- Job: swings the lower end of a link that tilts a robot's holder.
- Datum: servo shaft axis, and the outer face of its lever horn as z = 0, z away from the servo.
- Horn: 12 across at the shaft, lever 9 to 7 wide, M3 at 0 and 24. It can be set at any angle to the arm. Steel bushes stand on it: shank 6.05, 3.8 high, sunk head 8.
- Link ball: centre 75 from the axis, at z = -10. It swings from 34° below level to 57° above.
- The ball sits on a steel cone: 3.5 from ball flat to foot, the flat 5 from the ball's centre; shank 6.05 and 5 long, ending on an M4 nut tightened with 1.2 N m.
- Rear wall of the base: outer face 37 behind the axis; its slot starts 33 below the axis.
- Slot and the neighbouring arm leave z = -5.5 to 8.
- Load: 3.1 N m at stall; at worst the link, seen along the shaft, stands at 38° to the line from axis to ball. It also leans 17° sideways.
- Number: 300 a year.

The rear wall decides the outline. With the ball 34° down, the lower edge of a straight arm would lie about 35 mm below the axis where it crosses the wall, and the slot ends at 33. So the arm runs along the horn's lever, set 34° higher than the ball, and bends down from there. Its edge then passes 27 mm below the axis.

It is 11.5 mm thick at the horn, which sinks in 4.5 mm. Toward the tip it loses 3 mm on the servo side, which puts the cone's foot where the ball needs it. The 8.5 mm left are 5 mm of seat and 3.5 mm of nut pocket, open on the far face.

At stall the ball carries up to 3.1 / (0.075 × sin 38°) = 67 N across the cone; the link's lean adds 21 N along it, which makes 70 N in all. The short seat then sees about 45 MPa and is the point to watch.

PETG, printed with the far face down: layers follow the arm, and the pocket's sloping roof needs no support.

The part in build123d (millimetres):

```python
"""Left pitch arm. It rises to a knee over the horn's lever, then runs level over the base's rear wall.

x runs along the lever, y points down when the lever is level, and z away from the servo.
z = 0 is the arm's face toward the servo, 4.5 mm nearer to it than the brief's datum, the horn's outer face.
"""

from math import acos, atan2, cos, degrees, radians, sin
from build123d import *

ARM_R = 75
ARM_BALL_Y = 18
M4_CLEAR = 4.4
NUT_FLATS = 7
NUT_H = 3.2
NUT_FACE, NUT_SLOPE = 0.48, 1.7  # a nut's chamfer: where it starts, as a share of the flats, and its run for a rise of 1
SEAT_D = 6
LEAD_IN = 0.4
HORN_TOP = 17
HORN_REACH = 24
HORN_SCREWS = (0, HORN_REACH)
BALL_W = 10
PITCH_CONE = (3.5, 5)
NUT_SLOT_W, NUT_SLOT_H = NUT_FLATS + 0.2, NUT_H + 0.3  # a push fit as printed
ARM_T, ARM_BACK, ARM_SEAT, ARM_BEVEL = 11.5, 12.5, 8.3, 1.2
POCKET_DEPTH = HORN_TOP - ARM_BACK
BUSH_HEAD_D = 8
BUSH_RIM = 0.4
BUSH_ROOM = 8.4
BUSH_SINK = ARM_SEAT - BUSH_RIM + (BUSH_ROOM - BUSH_HEAD_D) / 2  # where a counterbore ends in the countersink for the bush's head
PITCH_HUB_R, KNEE_R, KNEE_ANGLE, PITCH_TIP_R = 13, 10, 34, 6.5
FRAME_IN = 25
HIGH = (Align.CENTER, Align.CENTER, Align.MAX)


def polar(r, angle):
    return r * cos(radians(angle)), r * sin(radians(angle))


def tapered(a, ra, b, rb):
    """Two circles and the tangents between them."""
    a, b = Vector(a), Vector(b)
    way, spread = degrees(atan2(b.Y - a.Y, b.X - a.X)), degrees(acos((ra - rb) / (b - a).length))
    with BuildSketch() as outline:
        with BuildLine():
            ThreePointArc(*[a + polar(ra, way + t) for t in (spread, 180, -spread)])
            Line(a + polar(ra, way - spread), b + polar(rb, way - spread))
            ThreePointArc(*[b + polar(rb, way + t) for t in (-spread, 0, spread)])
            Line(b + polar(rb, way + spread), a + polar(ra, way + spread))
        make_face()
    return outline.sketch


def cone_seat(seat, cone, slot=0, depth=None):
    """The seat of a pivot cone's shank and, behind it, the pocket of its nut, which goes in from the open end or, if a slot is given, slides in along the seat's x."""
    with BuildPart() as pocket:
        with BuildSketch():
            RegularPolygon(NUT_SLOT_W / 2, 6, major_radius=False)
            if slot:
                Rectangle(slot, NUT_SLOT_W, align=(Align.MIN, Align.CENTER))
        extrude(amount=-NUT_SLOT_H)
        if not slot:  # an open pocket is printed mouth down; its roof slopes with the nut's chamfer
            Cone(NUT_FACE * NUT_FLATS + NUT_SLOPE * NUT_SLOT_H, NUT_FACE * NUT_FLATS, NUT_SLOT_H, align=HIGH, mode=Mode.INTERSECT)
    add(seat * Pos(0, 0, -cone[1]) * pocket.part, mode=Mode.SUBTRACT)
    with Locations(seat):
        CounterSinkHole(SEAT_D / 2, SEAT_D / 2 + LEAD_IN, cone[1], counter_sink_angle=90)
        Hole(M4_CLEAR / 2, depth)


def horn_outline(play=0.0):
    with BuildSketch() as outline:
        Circle(6 + play)
        add(tapered((0, 0), 4.5 + play, (HORN_REACH, 0), 3.5 + play))
    return outline.sketch


def horn_seat():
    """The pocket that keys an arm to its lever horn, and the seats of the two screws' bushes."""
    extrude(horn_outline(0.15), amount=POCKET_DEPTH, dir=(0, 0, 1), mode=Mode.SUBTRACT)
    extrude(horn_outline(0.15 + LEAD_IN), amount=LEAD_IN, dir=(0, 0, 1), mode=Mode.SUBTRACT)
    with Locations(*[(x, 0, BUSH_SINK) for x in HORN_SCREWS]):
        CounterSinkHole(SEAT_D / 2, BUSH_ROOM / 2, BUSH_SINK, counter_sink_angle=90)


ARM_TIP = (*polar(ARM_R, KNEE_ANGLE), FRAME_IN - ARM_BACK - ARM_BALL_Y + BALL_W / 2 + PITCH_CONE[0])  # the foot of the left pitch arm's cone

tip, thinned = ARM_TIP[:2], ARM_TIP[2]
with BuildPart() as arm:
    with BuildSketch():
        add(tapered((0, 0), PITCH_HUB_R, (HORN_REACH, 0), KNEE_R - 0.1))
        add(tapered((HORN_REACH, 0), KNEE_R, tip, PITCH_TIP_R))
    extrude(amount=ARM_T)
    chamfer(edges().group_by(Axis.Z)[-1], 0.8)
    with BuildSketch(Plane((0, 0, 0), x_dir=(*polar(1, KNEE_ANGLE), 0), z_dir=(*polar(1, KNEE_ANGLE - 90), 0))):
        Polygon((30, 0), (ARM_R + 10, 0), (ARM_R + 10, thinned), (ARM_R - 22, thinned), align=None)
    extrude(amount=ARM_R, both=True, mode=Mode.SUBTRACT)  # thinner toward the tip, where the link's foot folds over it
    chamfer([e for e in faces().filter_by(Axis.Z).filter_by_position(Axis.Z, thinned - 0.1, thinned + 0.1).edges() if e.length > 2 * KNEE_R or e.geom_type == GeomType.CIRCLE], ARM_BEVEL)
    horn_seat()
    cone_seat(Location(ARM_TIP, (180, 0, 0)), PITCH_CONE)  # its nut's pocket opens toward the other arm

result = arm.part
```
